Over a three-pole terminal block at up to 550 V, this part keeps fingers off the lugs while a drive is open, and stops the clamp screws from falling out; two per drive make 8,000 a year. The block stands on a steel plate and is 79 mm wide, 56 mm long and 44 mm high, with closed sides and with fixing ears 16 mm long at its middle. Measured from the block's middle and the plate, cable cores up to 14 mm thick enter one end at x 0 and ±25, 24 mm up; M10 x 16 set screws for a 5 mm key sit 10 mm toward that end, in lugs 40 mm high whose bores reach up to 29.75 mm; M4 threads in the plate lie at x ±47, 18 mm toward the cables; and copper bars leave at the other end.

The cover must insulate, resist fire and fit closely round a block, 8,000 times a year. I mould it in flame-retardant polycarbonate with 2 mm walls.

Over each clamp screw the roof rises 3 mm into a turret. A screw backed out to its ceiling at 47 mm has its tip at 47 - 16 = 31 mm, clear of the lug's bore at 29.75 mm, and 9 mm still in the thread. Under a flat roof at 44 mm the tip would stay 1.75 mm inside the bore and narrow it. A 6.5 mm hole passes the 5 mm key but neither a finger nor the screw.

Three arches, 14 mm wide near the crown, let the cores in. They open toward the plate and widen by 3.5° a side, so the mould needs no slides. The cheeks slope back to clear the block's ears, where its own walls close the sides; the far end is open for the bars. Two feet with 4.5 mm holes take the screws.

CAD program (CadQuery, mm):

```python
"""Terminal cover. It keeps fingers off the lugs and holds their screws captive."""

import math
import cadquery as cq

HEIGHT = 680
WIDTH = 308
MOULD_R = 0.5  # inside radius of the mouldings
DRAFT, SHUT_OFF = 1, 3.5  # of walls, and of edges along which the halves of a mould meet
CLEAR = {3: 3.4, 4: 4.5, 5: 5.5, 6: 6.6}  # clearance holes
POLE_PITCH = 25
TERMINAL_L = 56
TERMINAL_FLOOR = 12
TERMINAL_H = 44
TERMINAL_EAR_X = 47
LID_WALL, LID_SLOT, LID_FOOT, LID_SCREW_Y = 2, 14, (12, 2.5), -18  # the terminals' covers
TURRET_BORE, TURRET_H, KEY_HOLE = 11, 3, 6.5  # a clamp screw backs into its turret, and the hex key comes through the hole
LUG_L = 41
LUG_BARREL = 21
LUG_BORE_Z = 12


def tan(degrees):
    return math.tan(math.radians(degrees))


def both_sides(half):
    """A symmetric outline from the corners of its right half."""
    return [*half, *((-u, v) for u, v in half[::-1])]


def drafted(half, y0, y1, height, radius):
    """A block that has these sizes at its top and widens toward z = 0, with round corners."""
    lean = height * tan(DRAFT)
    side = [(y0, height), (y1, height), (y1 + lean, 0), (y0 - lean, 0)]
    front = both_sides([(half + lean, 0), (half, height)])
    return (
        cq.Workplane("YZ").polyline(side).close().extrude(WIDTH, both=True)
        .intersect(cq.Workplane("XZ").polyline(front).close().extrude(2 * HEIGHT, both=True))
        .edges("not #Z").fillet(radius)
    )


LUG_SCREW_Y = (LUG_BARREL - LUG_L) / 2
TURRETS = [(k * POLE_PITCH, LUG_SCREW_Y) for k in (-1, 0, 1)]


def turrets(diameter, z):
    """Drafted bosses that stand on z: the diameter holds at their tops."""
    cone = cq.Solid.makeCone(
        diameter / 2 + TURRET_H * tan(3 * DRAFT), diameter / 2, TURRET_H, cq.Vector(0, 0, z)
    )
    return cq.Workplane("XY").pushPoints(TURRETS).eachpoint(lambda loc: cone.moved(loc))


def under_terminal_cover():
    """The room for the terminal base, with an arch for each core, and all that lies behind the cover's cheeks."""
    half, end, crown = 1.5 * POLE_PITCH + LID_WALL, TERMINAL_L / 2, TERMINAL_FLOOR + LUG_BORE_Z + LID_SLOT / 2
    heel, splay = LID_SCREW_Y + LID_FOOT[0] / 2 + 1, 2 * crown * tan(SHUT_OFF)
    corners = both_sides([(LID_SLOT / 2 + splay, -crown), (LID_SLOT / 2, crown)])
    arch = cq.Sketch().polygon([*corners, corners[0]]).vertices(">Y").fillet(LID_SLOT / 2 - 1)
    arches = (
        cq.Workplane("XZ")
        .pushPoints([(x, 0) for x, _ in TURRETS])
        .placeSketch(arch)
        .extrude(HEIGHT)
    )
    cheek = [(heel, 0), (heel + 0.5, 8), (end - 4, TERMINAL_H), (HEIGHT, TERMINAL_H), (HEIGHT, 0)]
    return (
        drafted(half, -end, 2 * end, TERMINAL_H, MOULD_R)
        .faces(">Z").edges().fillet(0.8 * MOULD_R)
        .union(turrets(TURRET_BORE, TERMINAL_H))
        .faces(">Z").edges().fillet(MOULD_R)
        .union(arches)
        .union(cq.Workplane("YZ").polyline(cheek).close().extrude(WIDTH, both=True))
    )


half, end, top = 1.5 * POLE_PITCH + 2 * LID_WALL, TERMINAL_L / 2, TERMINAL_H + LID_WALL

# Shell with its turrets
cover = (
    drafted(half, -end - LID_WALL, end, top, LID_WALL + MOULD_R)
    .faces(">Z").edges().fillet(3 * MOULD_R)
    .union(turrets(TURRET_BORE + 2 * LID_WALL, top))
    .edges(cq.selectors.BoxSelector(
        (-POLE_PITCH - 1, LUG_SCREW_Y - 1, top - 0.1), (POLE_PITCH + 1, LUG_SCREW_Y + 1, top + 0.1)
    ))
    .fillet(2 * MOULD_R)
    .faces(">Z").edges().fillet(3 * MOULD_R)
)

# Screw feet, rounded where they meet the side walls
foot = cq.Sketch().rect(2 * TERMINAL_EAR_X + LID_FOOT[0], LID_FOOT[0]).vertices().fillet(4)
wall_x = half + top * tan(DRAFT)
cover = (
    cover.union(
        cq.Workplane("XY", origin=(0, LID_SCREW_Y, 0)).placeSketch(foot).extrude(LID_FOOT[1], taper=DRAFT)
    )
    .edges()
    .filter(lambda e: abs(abs(e.Center().x) - wall_x) < 0.1 and 0.01 < e.Center().z < LID_FOOT[1] + 0.01)
    .fillet(MOULD_R)
)

# Room inside, key holes and screw holes
ears = [(s * TERMINAL_EAR_X, LID_SCREW_Y) for s in (-1, 1)]
result = (
    cover.cut(under_terminal_cover())
    .cut(cq.Workplane("XY").pushPoints(TURRETS).circle(KEY_HOLE / 2).extrude(HEIGHT, both=True))
    .cut(cq.Workplane("XY").pushPoints(ears).circle(CLEAR[4] / 2).extrude(HEIGHT, both=True))
)
```
